The warning devices of a vacuum lifter run on a 12 V clip-in battery. Its stem plugs into an acetal socket, and two equal terminals in the socket's floor connect it. Design the terminal; 300 a year.

Datum is the upper face of that floor, which is 4 mm thick. Each terminal has a slot through it, 5.1 x 1 mm overall, with round ends. The battery's stem stops 1 mm above the floor. It accepts a flat tab of 4.8 x 0.8 mm, and its slot ends 11 mm above the floor. Below the floor, a 0.3 mm² wire is soldered on.

The terminal carries 0.31 A at most. It must stay put when the battery is pushed in and when it is pulled out, at every charge. The surroundings are damp. It can be fitted from above, before the socket goes into its box.

The battery settles the section, a tab of 4.8 x 0.8 mm. Current does not matter here: even beside the solder hole, 0.31 A / 2.56 mm² is 0.12 A/mm². Phosphor bronze solders well and does not rust, and spring-hard strip gives barbs that bite into acetal.

The terminal is 21 mm long: 10 above the floor, 4 in it and 7 below. It is pressed in from above. A shoulder, 7 mm wide, then rests on the floor and takes the push of the battery. It is 0.8 mm high, to fit under the stem. Against the pull there are two barbs inside the slot. They widen the strip to 5.5 mm, so each bites into the slot's round ends by 0.2 at mid-thickness and by 0.4 at the strip's faces. The plain strip's corners graze these ends by 0.05, and the acetal gives way to that. The barbs slope on the way in and are square on the way back.

The upper corners are cut off by 1 mm to lead into the battery. A 1.6 mm hole near the lower end takes the wire. All of this is a flat outline, so it is laser-cut and tumbled, with no tool to pay for.

The model, in CadQuery:

```python
"""Battery contact. Tab 4.8 x 0.8, DIN 46244. It is pressed in from above, so that its shoulders take the battery's push, and its barbs the pull.
The origin is on its lower end; the upper face of the socket's floor is at z = 11"""

import cadquery as cq

SOCKET_FLOOR = 4
BLADE_W = 4.8
BLADE_T = 0.8
BLADE_IN = 10
BLADE_TAIL = 7
BLADE_SHOULDER = (7, 0.8)
BLADE_BARB = (5.5, 2)
EDGE_BREAK = 0.5
STANDING = (True, True, False)


def blade(length):
    """A flat terminal along z, from its lower end at z = 0, with a solder eye at z = 2."""
    eye = cq.Workplane("XZ").center(0, 2).circle(1.6 / 2).extrude(BLADE_T, both=True)
    return (
        cq.Workplane("XY")
        .box(BLADE_W, BLADE_T, length, centered=STANDING)
        .faces("<Z")
        .edges("|Y")
        .chamfer(0.8)
        .cut(eye)
    )


foot, (across, length) = BLADE_TAIL + EDGE_BREAK, BLADE_BARB

shoulder = cq.Workplane("XY", origin=(0, 0, BLADE_TAIL + SOCKET_FLOOR)).box(
    BLADE_SHOULDER[0], BLADE_T, BLADE_SHOULDER[1], centered=STANDING
)
barbs = (
    cq.Workplane("XZ")
    .polyline([(-BLADE_W / 2, foot), (BLADE_W / 2, foot), (across / 2, foot + length), (-across / 2, foot + length)])
    .close()
    .extrude(BLADE_T / 2, both=True)
)

result = (
    blade(BLADE_TAIL + SOCKET_FLOOR + BLADE_IN)
    .faces(">Z")
    .edges("|Y")
    .chamfer(1)
    .union(shoulder)
    .union(barbs)
)
```
